Each elbow hinge of an arm prosthesis turns on a shoulder screw, and this part anchors that screw in a printed nylon ear. The ear is 6 mm thick and 20 mm across on its inner side, where nothing may stand proud. The screw has a 9 mm shoulder that tightens against the ear's outer face, and an M6 × 1 thread reaching 5.8 mm in. The cuff pulls across the screw with up to 250 N, about 1.8 mm outside that face, each time the wearer grips. Sweat reaches the joint. The yearly need is 400.

An M6 thread straight in the nylon would load its edge with about 40 MPa: 250 N at 4.8 mm from the ear's middle, on 6 mm of diameter and 6 mm of length. A 14 mm barrel brings that to about 25 MPa, though it bears on only 4.7 mm of length, between flange and chamfer, with its middle 4.45 mm from the pull.

It is turned from 7075 bar, which gives the screw a strong thread and a hard face for its shoulder, and anodised against sweat. The barrel measures 14.05 mm for a 14.00 mm reamed seat, and is knurled so that tightening can't spin it.

A flange, 17 mm across and 1 mm thick, sits in a recess in the ear's inner side, 17.4 mm across and 1 mm deep. The bush is pressed in from there, so an outward pull only seats it harder. The length is the ear's 6 mm, flange included, which leaves both faces flush. The thread runs right through, and the screw ends 0.2 mm short of the inside. A 0.3 mm chamfer leads the barrel into its seat.

CAD program (OpenSCAD, mm):

```openscad
// Ear bush. Knurled, and pressed into the shell's ear from inside; z = 0 is the face that the pivot's shoulder is tightened on.

$fn = 96;
eps = 0.01;

PRESS = 0.05;
EAR_INSIDE = 34.4;
EAR_FACE = 40.4;
EAR_BUSH = 14 + PRESS;
EAR_BUSH_FLANGE = [17, 1];  // diameter, thickness
EAR_BUSH_CHAMFER = 0.3;
PIVOT_THREAD = 6;

module bush() {
    length = EAR_FACE - EAR_INSIDE;

    translate([0, 0, -length])
        difference() {
            union() {
                hull() {
                    cylinder(d = EAR_BUSH, h = length - EAR_BUSH_CHAMFER);
                    cylinder(d = EAR_BUSH - 2 * EAR_BUSH_CHAMFER, h = length);
                }
                cylinder(d = EAR_BUSH_FLANGE[0], h = EAR_BUSH_FLANGE[1]);
            }
            translate([0, 0, -eps])
                cylinder(d = PIVOT_THREAD, h = length + 2 * eps);
        }
}

bush();
```
